- **Function:** second step of the gearing between a self-winding watch's rotor and its mainspring. It must turn once for five turns of the pinion that drives it.
- **Hub:** a steel pinion with a 1.51 mm seat, running 0.6 to the rear from a shoulder, which is the datum.
- **Driver:** a steel pinion with six leaves, module 0.3, pitch radius 0.99, on an axis 5.49 mm away. Its leaves reach from 0.2 ahead of the datum to 0.61 behind it.
- **Neighbours:** a ratchet wheel 0.4 ahead of the datum, and a fixed bridge 0.65 behind it.
- **Load:** 1.4 N mm at full wind; slow, in steps, one way.
- **Annual need:** 50.

Five to one on six leaves means 30 teeth. At module 0.3 their pitch radius is 4.5, which with the pinion's 0.99 fills the 5.49 between axes.

The tooth force is small: 1.4 / 4.5 = 0.31 N. On a 0.3 mm face that bends a tooth with only about 10 MPa, so strip of that thickness will do. It also leaves 0.35 mm to the bridge, and lies well within the driver's leaves.

I use C260 brass, which runs well on steel leaves. The blank is laser-cut, its bore drilled undersize and reamed to 1.500 to 1.505, and its teeth hobbed. A drill alone can cut oversize by more than the 0.01 that the press has. The 1.5 bore is pressed on the 1.51 seat, up to the shoulder. The wheel stays a plain disc: it turns slowly, so windows would gain little.

CAD program (CadQuery, mm):

```python
"""Winder wheel."""

from math import acos, cos, degrees, pi, radians, sin, tan
import cadquery as cq


def polar(r, angle):
    return r * cos(radians(angle)), r * sin(radians(angle))


THIN = 0.3  # thickness of the strip
MODULE, PRESSURE, BACKLASH = 0.3, 20, 0.03
TEETH = 30
CANNON_D = 1.5

pitch_r = MODULE * TEETH / 2
tip_r = pitch_r + MODULE


def gear_teeth():
    pressure = radians(PRESSURE)
    root, tip = pitch_r - 1.25 * MODULE, tip_r
    thick = (pi / 2 - BACKLASH / MODULE) / TEETH + tan(pressure) - pressure
    flank = []
    for r in (root, (root + tip) / 2, tip):
        roll = acos(min(1, pitch_r * cos(pressure) / r))
        flank.append((r, degrees(thick - tan(roll) + roll)))
    flanks = [[polar(r, k * 360 / TEETH + side * half) for r, half in flank[::-side]] for k in range(TEETH) for side in (-1, 1)]

    start, middle, end = flanks[0]
    outline = cq.Workplane("XY").moveTo(*start).threePointArc(middle, end)
    for start, middle, end in flanks[1:]:
        outline = outline.lineTo(*start).threePointArc(middle, end)
    return outline.close()


bore = CANNON_D
thick = THIN

result = gear_teeth().moveTo(0, 0).circle(bore / 2).extrude(thick)
```
